- Carries a robot arm on a bench and houses its controller. 200 a year.
- Datum: column axis at bench level, X to the rear, Z up.
- Bench: M8 bolts on a 180 mm circle at ±62° and ±128°; 6 mm dowels at ±90°.
- Drive, from above: 84 mm body, 99 mm flange resting at Z 129, eight M4 screws on a 92 mm circle from 22.5°, 3 mm dowel at 0°.
- Bonded trim ring: 104 mm seat, Z 166 to 169.9.
- Floor plate, 3 mm, top at Z 5: 80.6 mm radius joined to a 128.2 mm wide tail ending at X 132.6; M3 screws at (-63.5, ±42.5), (5, ±76.5), (122, ±57).
- Controller, on the floor plate: 124 x 96 mm about X 38, with leads that reach up to Z 55.
- Rear connector panel 106 x 48 x 2, centred at Z 32, M3 screws at (±49.5, ±16) from its centre; hatch 40 x 46 x 2 on the +Y side at X 93, Z 30, M3 screws at (±15, 0) from its centre; front cover on a ledge at Z 8, held from below by two 2.9 mm tapping screws at 86 mm radius, 13° to each side of -X.
- Tilting moment 230 N m, torque 204 N m.
- Footprint within 280 x 230 mm; splashes.

The base is a tall column joined to a low box, hollow throughout and open below. At 200 a year that suits a sand casting in A356, poured round one core. Only the underside, the drive seat, the bolt pockets and the two panel recesses need milling.

The column wall is about 5 mm. At 121 mm outside diameter its section modulus is some 50,800 mm³, so 230 N m gives 4.5 MPa. Casting sets this wall, not strength. The column flares toward the foot, where pockets leave 8 mm of metal under each bolt head.

A thick ring is cast in round the drive. It gives a flat seat at Z 129 and a pilot bore 14 mm long. The box is 62 mm high with a 5 mm roof, which clears the controller's leads.

Floor plate and panels lie in recesses. Inside their screws runs a step 1.4 mm deep for foam, so the screws pull each plate down on metal while the foam seals.

The part in build123d (millimetres):

```python
"""Base."""

import math
from functools import cache
from build123d import *

RATIO, EFFICIENCY = 100, 0.7  # gear ratio, and the share of the motor's torque that gear, seals and bearings pass
SKIN = {1: 108, 2: 108, 3: 108, 4: 104, 5: 88, 6: 82, 7: 82}  # diameter at each seam
SEAM = {1: 171, 2: 15, 3: 228, 4: 15, 5: 208, 6: 4, 7: 184}  # the fixed link's face: above the floor, beside the centre plane, or along the roll axis
BAND_T = 2
RED_RING_W = 5
LAND_W = 4.2
RED_RING_LID = 1
STOCK = 2
GASKET_STEP = 1.4
GASKET_W = 3
LEAD_IN = 0.5
EDGE = 0.3
THREAD = {  # pitch, clearance hole, head diameter, key, length of thread in a blind hole
    2: (0.4, 2.4, 3.8, 1.5, 5), 2.5: (0.45, 2.9, 4.5, 2, 6), 3: (0.5, 3.4, 5.5, 2.5, 7), 4: (0.7, 4.5, 7, 3, 8), 5: (0.8, 5.5, 8.5, 4, 10), 6: (1, 6.6, 10, 5, 10)}
DOWEL_D = 3
DOWEL_L = 8
BOLTS = 8
BOLT_START = 22.5
DRIVE_SIZES = {  # large, medium, small
    "name": ("Large", "Medium", "Small"),
    "gear_mean": (140, 64, 51), "peak": (204, 107, 70),  # N m that the gear bears on average and in starts and stops
    "motor_torque": (1.5, 0.8, 0.5), "watts": (470, 250, 160), "brake_torque": (1.5, 0.8, 0.4),
    "flange_d": (99, 88, 73), "flange_pc": (92, 81, 67), "bolt": (4, 4, 3), "flange_screw": (40, 35, 30), "ring_screw": (18, 16, 12),
    "housing_d": (84, 72, 60), "front": (5, 5, 4), "plate_bolt": (3, 3, 2.5), "plate_rim": (4, 4, 3), "plate_screw": (12, 12, 10),
    "stator_d": (72, 60, 50), "stator_bore": (51, 36, 30), "stack": (20, 14, 12), "end_turn": (3, 4, 4),
    "bearing": (6805, 6804, 6803), "journal": (25, 20, 17), "bearing_d": (37, 32, 26), "bearing_w": (7, 7, 5), "race_d": (28.8, 23.8, 19.9),
    "seal_d": (32, 26, 23), "seal_w": (4, 4, 3), "shoulder": (28, 23, 19.5), "tube_d": (17, 15, 12),
    "tube_bearing": (6704, 6703, 6702), "code_hub": (20, 17, 15), "tube_bearing_d": (27, 23, 21), "tube_seal_d": (23, 21, 18), "code_d": (28, 25, 23),
    "gear_size": (25, 20, 17), "gear_d": (85, 70, 60), "gear_pc": (75, 62, 54), "gear_bolt": (4, 3, 3), "gear_screw": (16, 14, 12),
    "gear_l": (34, 29, 26.5), "spline_w": (10, 7.5, 6.5), "cup_d": (62.5, 50, 42.5), "boss_h": (7, 6, 6),  # the full-length cup
    "roller_d": (79, 66, 56), "ring_bore": (66, 54, 45), "ring_h": (12, 10.5, 8), "static_kn": (20, 14, 7),  # it bears 790, 460 and 195 N m of tilt
    "hub_d": (41, 35, 28), "hub_pc": (32, 27, 21), "hub_bolt": (5, 4, 3), "pin_d": (4, 3, 2.5),
    "sensor_d": (83, 72, 60), "rim_pc": (71, 60, 49.5), "rim_bore": (59, 48, 38), "web_t": (1.4, 1, 1),  # 56 MPa of shear in the web at peak torque
    "brake_d": (58, 50, 42), "brake_w": (14, 14, 13), "brake_pc": (51, 43, 36), "brake_screw": (20, 20, 18),
    "board_d": (70, 70, 58), "board_hole": (16, 16, 12), "post_pc": (44, 44, 36),
    "stator_g": (295, 175, 115), "rotor_g": (195, 65, 40), "spline_g": (190, 110, 75), "flexspline_g": (100, 60, 40), "generator_g": (130, 70, 40),
    "outer_ring_g": (245, 200, 100), "inner_ring_g": (205, 145, 100), "brake_g": (200, 150, 100), "bridge_g": (1.2, 0.7, 0.4),
}
LEAD_ROOM = 2
SPIGOT = 2
SPRING_ROOM = 1.5
PLATE_LIP = 1.5
RIM_T = 8
HUB_T = 6
CAP_DEPTH = 8
CAP_FLOOR = 6
HEAD_SEAT = 1
BOARD_GAP = 3
SEAT_RING = 14
RECESS = {2: 2.5, 4: 7, 6: 11}  # how deep a pitch drive sits in its link
JOINT_AT = 5


class Drive:
    """One size of drive, with the levels along its axis."""

    def __init__(self, column):
        self.__dict__.update({key: row[column] for key, row in DRIVE_SIZES.items()})
        self.rated = round(self.motor_torque * RATIO * EFFICIENCY)
        self.bearing_z = self.front - self.seal_w - 0.5
        self.wall_z = self.bearing_z - self.bearing_w
        self.stack_z = self.wall_z - 0.5 - self.end_turn
        self.plate_z = self.stack_z - self.stack - self.end_turn - LEAD_ROOM
        self.rear_z = self.plate_z - SPIGOT
        self.brake_z = self.plate_z - self.bearing_w - SPRING_ROOM - PLATE_LIP
        self.encoder_z = self.brake_z - self.brake_w
        self.shaft_z = self.encoder_z - 3.5
        self.head_z = self.encoder_z - CAP_DEPTH - HEAD_SEAT
        self.cap_z = self.encoder_z - CAP_DEPTH - CAP_FLOOR
        self.set_z = self.encoder_z - CAP_DEPTH
        self.board_z = self.cap_z - BOARD_GAP
        self.groove_z = self.wall_z - 2
        self.rim_z = self.rear_z - self.plate_rim
        self.spline_z = self.front + self.spline_w
        self.gear_thread = self.gear_screw - self.spline_w + 1.5
        self.ring_z = self.spline_z + self.gear_bolt + 0.5 + SPIGOT
        self.flange_z = self.ring_z + self.ring_h
        self.cup_z = self.front + self.gear_l
        self.output_z = self.cup_z + RIM_T
        self.plate_pc = (self.housing_d + self.stator_d) / 2
        self.boss_d = self.brake_d + 2
        self.head_d = self.code_d + 9
        self.pilot_d = self.rim_bore + 4
        self.shaft_bore = self.tube_d + 1
        self.generator_bore = self.journal - 1.5
        self.flats = self.journal - 1.5
        self.encoder_bore = self.journal - 2
        self.tube_l = self.cup_z + HUB_T - 1 - self.cap_z


LARGE, MEDIUM, SMALL = (Drive(column) for column in range(3))
DRIVE = {1: LARGE, 2: LARGE, 3: MEDIUM, 4: MEDIUM, 5: SMALL, 6: SMALL, 7: SMALL}
COLUMN = [(54, 173), (54.5, 150), (56, 128), (60.5, 98), (68, 64), (76.5, 37)]  # radius, z
FLARE = [(71, 62), (74.5, 50), (78.8, 37), (86, 22), (94, 12), (99, 4), (101, -2)]  # the foot, from the hump's top down to the casting's stock
FOOT_T, SKIRT_Z, SKIRT_RISE = 8, 39, (-48, 14, 56)  # the foot's upper edge rises between two x to this z, and on to the hump's top
HUMP_H, HUMP_L, HUMP_W, HUMP_R = 62, (143, 127), (77, 65), (24, 17)  # length, half width and corner: at the floor, on top
HUMP_EDGE, HUMP_SWEEP = 10, 65  # the radius of its upper edge, and the one in which the foot sweeps into its sides
ROOM = [(70, -2), (69.5, 30), (63, 62), (55.5, 97), (51, 126), (49.5, 150), (49.5, 176)]
HUMP_ROOM_L, HUMP_ROOM_W, HUMP_ROOF = (122, 115), 54, 5
FOOT_BOLT_PC, FOOT_BOLT_AT, FOOT_BOLT_HOLE, FOOT_POCKET_D = 180, (62, 128), 9, 16  # M8, at these angles to each side of the hump
FOOT_DOWEL_D, FOOT_DOWEL_DEPTH = 6, 6
FRONT_APEX = -28
FRONT_ANGLE = 40
FRONT_LEDGE = (93, 91)
FRONT_SCREW_R = 86
FRONT_SCREW_AT = 13
CARRIER_R = 81
CARRIER_W = 64.5
CARRIER_L = 133
CARRIER_Z = 5
CARRIER_CORNER = 12
CARRIER_GASKET = (73.5, 57.5, 125, 13)  # radius, half width, length and corner of its step
CARRIER_SCREWS = [(x, side * y) for x, y in ((-63.5, 42.5), (5, 76.5), (122, 57)) for side in (1, -1)]
PANEL_T, PANEL_GAP, PANEL_R, PANEL_SWELL = 2, 0.7, 5, 4  # the last: how far the foot may swell over a recess's corner
HATCH_X, HATCH_Z, HATCH, HATCH_WINDOW, HATCH_SCREWS = 93, 30, (40, 46), (19, 34), [(-15, 0), (15, 0)]
REAR_Z, REAR_PANEL, REAR_WINDOW = 32, (106, 48), (86, 36)
REAR_SCREWS = [(x, y) for x in (-49.5, 49.5) for y in (-16, 16)]


def polar(radius, angle, z=0):
    return Vector(radius * math.cos(math.radians(angle)), radius * math.sin(math.radians(angle)), z)


def broken(points):
    """An outline of (radius, z), in which a third figure chamfers that corner."""
    out = []
    for k, (r, z, *size) in enumerate(points):
        for other in (points[k - 1], points[(k + 1) % len(points)]) if size else ():
            share = size[0] / math.dist(other[:2], (r, z))
            out.append((r + (other[0] - r) * share, z + (other[1] - z) * share))
        out += [] if size else [(r, z)]
    return out


def profile(points):
    """A half section, to revolve about Z."""
    return Face(Wire.make_polygon([(r, 0, z) for r, z in broken(points)]))


def curved_profile(curve, corners):
    """A half section of one fair curve and straight lines."""
    curve, corners = ([(r, 0, z) for r, z in part] for part in (curve, [curve[-1], *corners, curve[0]]))
    return Face(Wire([Edge.make_spline(curve), *(Edge.make_line(a, b) for a, b in zip(corners, corners[1:]))]))


def ring(bore, outside, z0, z1, edge=0.0, mouth=0.0):
    """The half section of a ring, with chamfers on its outer edges and on its bore."""
    edge, mouth = ([size] if size else [] for size in (edge, mouth))
    return profile([(bore / 2, z0, *mouth), (outside / 2, z0, *edge), (outside / 2, z1, *edge), (bore / 2, z1, *mouth)])


def spun(section):
    return Solid.revolve(section, 360, Axis.Z)


def drill_depth(size, length=0):
    return (length or THREAD[size][4]) + 2.5 * THREAD[size][0]


def drilled(diameter, depth):
    """A blind hole down from z = 0, with the drill's point."""
    return spun(profile([(0, 1), (diameter / 2, 1), (diameter / 2, -depth), (0, -depth - 0.3 * diameter)]))


def tapped(size, length=0):
    """A blind tapped hole down from z = 0."""
    core, length, depth = (size - THREAD[size][0]) / 2, length or THREAD[size][4], drill_depth(size, length)
    return spun(profile([(0, 0.2), (size / 2, 0.2), (size / 2, -length), (core, -length), (core, -depth), (0, -depth - 0.6 * core)]))


def through(diameter, depth):
    return spun(ring(0, diameter, -depth, 0.5))


FLIPPED = Rot(180, 0, 0)


def circle_of(diameter, z, count=BOLTS, start=BOLT_START, turn=Location()):
    return [Rot(0, 0, start + 360 * k / count) * Pos(diameter / 2, 0, z) * turn for k in range(count)]


def recess(n):
    """How deep drive n sits under the face of the link that holds it."""
    return RECESS.get(n) or DRIVE[n].output_z - JOINT_AT


def recess_d(n):
    return SKIN[n] - 2 * LAND_W


def seat_plane(n):
    """Drive n in the link that holds it."""
    if n % 2:
        return Plane(origin=(0, 0, SEAM[n] - recess(n)), x_dir=(1, 0, 0) if n == 1 else (0, -1, 0), z_dir=(0, 0, 1))
    return Plane(origin=(0, recess(n) - SEAM[n], 0), x_dir=(0, 0, 1), z_dir=(0, -1, 0))


def seat_metal(n):
    """The ring that is cast in for the seat of drive n."""
    r, top = SKIN[n] / 2 + (2 if n == 1 else -1.5), recess(n) + 8
    return spun(profile([(0, top), (r, top), (r, -SEAT_RING - 7), (r - 7, -SEAT_RING), (0, -SEAT_RING)]))


def under_lid(n):
    """How far the casting's face stays behind the seam where a red ring covers it."""
    return (RED_RING_LID + 0.1) * (n in (1, 7))


def seat_cut(n):
    """The face, recess and pilot bore for drive n, and the red ring's step."""
    d, top, far, face = DRIVE[n], recess(n), SKIN[n] / 2 + 1, recess(n) - under_lid(n)
    step = [(far, top - RED_RING_W), (SKIN[n] / 2 - BAND_T, top - RED_RING_W), (SKIN[n] / 2 - BAND_T, face)] if n in (1, 7) else [(far, face)]
    return spun(profile([(0, top + 9), (far, top + 9), *step, (recess_d(n) / 2, face, EDGE), (recess_d(n) / 2, 0),
                         (d.housing_d / 2, 0, LEAD_IN), (d.housing_d / 2, -SEAT_RING - 1), (0, -SEAT_RING - 1)]))


def seat_holes(n):
    d = DRIVE[n]
    return [*(at * tapped(d.bolt) for at in circle_of(d.flange_pc, 0)), Pos(d.flange_pc / 2, 0, 0) * drilled(DOWEL_D, DOWEL_L - 2)]


def hump_at(sizes, z):
    """A size of the hump that is given at the floor and on top."""
    return sizes[0] + (sizes[1] - sizes[0]) * z / HUMP_H


def hump_sections(lengths, widths, z0, z1, radius):
    sections = []
    for z in (z0, z1):
        long, half = hump_at(lengths, z), hump_at(widths, z)
        outline = Face(Wire.make_polygon([(0, -half, z), (long, -half, z), (long, half, z), (0, half, z)]))
        sections.append(outline.fillet_2d(radius, outline.vertices().sort_by(Axis.X)[-2:]))
    return sections


def foot_section(radius, z):
    """The round foot, which sweeps into the hump's sides."""
    long, half, corner = (hump_at(sizes, z) for sizes in (HUMP_L, HUMP_W, HUMP_R))
    centre = Vector(math.sqrt((radius + HUMP_SWEEP) ** 2 - (half + HUMP_SWEEP) ** 2), half + HUMP_SWEEP)
    x, y, _ = centre.normalized() * radius
    with BuildSketch(Plane.XY.offset(z)) as section:
        with BuildLine():
            ThreePointArc((x, y), (-radius, 0), (x, -y))
            Line((long, corner - half), (long, half - corner))
            for side in (1, -1):
                RadiusArc((x, side * y), (centre.X, side * half), -side * HUMP_SWEEP)
                Line((centre.X, side * half), (long - corner, side * half))
                RadiusArc((long - corner, side * half), (long, side * (half - corner)), side * corner)
        make_face()
    return section.sketch


def column_profile(gap=0.0):
    return curved_profile([(r + gap, z) for r, z in COLUMN], [(COLUMN[-1][0] + 1 + gap, 1), (0, 1), (0, COLUMN[0][1])])


def front_wedge(gap=0.0):
    """The sector of the front panel, with draft on its sides."""
    shift = gap / math.sin(math.radians(FRONT_ANGLE))
    return Solid.make_loft([Wire.make_polygon([Vector(FRONT_APEX - shift + lean, 0, z) + p for p in (Vector(), polar(130, 180 - FRONT_ANGLE), polar(130, 180 + FRONT_ANGLE))])
                            for z, lean in ((-5, -1.5), (70, 2.5))], ruled=True)


def front_ledge():
    return profile([(0, -STOCK), (FRONT_LEDGE[0], -STOCK), (FRONT_LEDGE[1], FOOT_T), (0, FOOT_T)])


@cache
def base_form():
    """The outside of the base as cast: a flared column, and round it the foot that flows into the hump."""
    x0, x1, top = SKIRT_RISE
    with BuildPart() as foot:
        loft([foot_section(radius, z) for radius, z in FLARE])
        fillet(foot.faces().sort_by(Axis.Z)[-1].edges(), HUMP_EDGE)
        with BuildSketch(Plane.XZ):
            with BuildLine():
                Spline((x0, SKIRT_Z), (x1, top), tangents=((1, 0), (1, 0.8)))
                Polyline((x1, top), (x1 + 20, top + 16), (-120, top + 16), (-120, SKIRT_Z), (x0, SKIRT_Z))
            make_face()
        extrude(amount=120, both=True, mode=Mode.SUBTRACT)
        add(front_wedge(), mode=Mode.SUBTRACT)
    with BuildPart() as form:
        revolve(column_profile(), Axis.Z)
        add(spun(front_ledge()) & front_wedge(-2))
        add(foot.part)
        revolve(ring(0, 2 * COLUMN[-1][0], -STOCK, 2), Axis.Z)
    return form.part


@cache
def base_room():
    with BuildPart() as room:
        revolve(curved_profile(ROOM, [(0, ROOM[-1][1]), (0, ROOM[0][1])]), Axis.Z)
        loft(hump_sections(HUMP_ROOM_L, (HUMP_ROOM_W, HUMP_ROOM_W - 1.5), -STOCK, HUMP_H - HUMP_ROOF, 10))
        add(seat_plane(1) * seat_metal(1), mode=Mode.SUBTRACT)
    return room.part


def keyhole(radius, half, long, corner, gap):
    """An outline that follows the column and the hump."""
    with BuildSketch() as outline:
        Circle(radius - gap)
        RectangleRounded(long - gap, 2 * (half - gap), corner - gap, align=(Align.MIN, Align.CENTER))
    return outline.sketch


def carrier_outline(gap=0.0):
    return keyhole(CARRIER_R, CARRIER_W, CARRIER_L, CARRIER_CORNER, gap)


def window_outline(window, more):
    with BuildSketch() as outline:
        RectangleRounded(*(size + 2 * more for size in window), PANEL_R + PANEL_GAP + more)
    return outline.sketch


def hatch_plane():
    lean = math.atan2(HUMP_W[0] - HUMP_W[1], HUMP_H)
    return Plane(origin=(HATCH_X, HUMP_W[0] - HATCH_Z * math.tan(lean), HATCH_Z), x_dir=(-1, 0, 0), z_dir=(0, math.cos(lean), math.sin(lean)))


def rear_plane():
    lean = math.atan2(HUMP_L[0] - HUMP_L[1], HUMP_H)
    return Plane(origin=(HUMP_L[0] - REAR_Z * math.tan(lean), 0, REAR_Z), x_dir=(0, 1, 0), z_dir=(math.cos(lean), 0, math.sin(lean)))


FOOT_BOLTS = sorted((polar(FOOT_BOLT_PC / 2, side * angle) for angle in FOOT_BOLT_AT for side in (1, -1)), key=lambda at: math.atan2(at.Y, at.X))
FOOT_DOWELS = [polar(FOOT_BOLT_PC / 2, side * 90) for side in (1, -1)]
FRONT_SCREWS = [polar(FRONT_SCREW_R, 180 + side * FRONT_SCREW_AT) for side in (1, -1)]
OPENINGS = [(hatch_plane(), HATCH, HATCH_WINDOW, HATCH_SCREWS), (rear_plane(), REAR_PANEL, REAR_WINDOW, REAR_SCREWS)]
WINDOW_DEPTH, FRONT_SCREW_Z, FRONT_SPOT_D, FRONT_HOLE = 24, 5, 6.5, 3.4


@cache
def make_base():
    with BuildPart() as base:
        add(base_form())
        add(base_room(), mode=Mode.SUBTRACT)
        split(bisect_by=Plane.XY)
        with Locations(seat_plane(1)):
            add(seat_cut(1), mode=Mode.SUBTRACT)
            add(seat_holes(1), mode=Mode.SUBTRACT)
        extrude(carrier_outline(), CARRIER_Z, mode=Mode.SUBTRACT)
        extrude(keyhole(*CARRIER_GASKET, 0), CARRIER_Z + GASKET_STEP, mode=Mode.SUBTRACT)
        with Locations([Pos(x, y, CARRIER_Z) * FLIPPED for x, y in CARRIER_SCREWS]):
            add(tapped(3), mode=Mode.SUBTRACT)
        with Locations([p + Vector(0, 0, HUMP_H) for p in FOOT_BOLTS]):
            add(through(FOOT_BOLT_HOLE, HUMP_H + 1), mode=Mode.SUBTRACT)
            add(through(FOOT_POCKET_D, HUMP_H - FOOT_T), mode=Mode.SUBTRACT)
        with Locations([Pos(p) * FLIPPED for p in FOOT_DOWELS]):
            add(drilled(FOOT_DOWEL_D, FOOT_DOWEL_DEPTH + 1), mode=Mode.SUBTRACT)
        with Locations([Pos(p) * FLIPPED for p in FRONT_SCREWS]):
            add(through(FRONT_HOLE, FOOT_T + 1), mode=Mode.SUBTRACT)
            add(through(FRONT_SPOT_D, FRONT_SCREW_Z), mode=Mode.SUBTRACT)
        for plane, size, window, screws in OPENINGS:
            with BuildSketch(plane.offset(PANEL_SWELL)):
                RectangleRounded(size[0] + 2 * PANEL_GAP, size[1] + 2 * PANEL_GAP, PANEL_R + PANEL_GAP)
            extrude(amount=-PANEL_SWELL - PANEL_T, mode=Mode.SUBTRACT)
            extrude(plane * window_outline(window, GASKET_W), -PANEL_T - GASKET_STEP, mode=Mode.SUBTRACT)
            extrude(plane * window_outline(window, 0), -WINDOW_DEPTH, mode=Mode.SUBTRACT)
            with Locations([plane * Pos(x, y, -PANEL_T) for x, y in screws]):
                add(tapped(3), mode=Mode.SUBTRACT)
    return base.part


result = make_base()
```
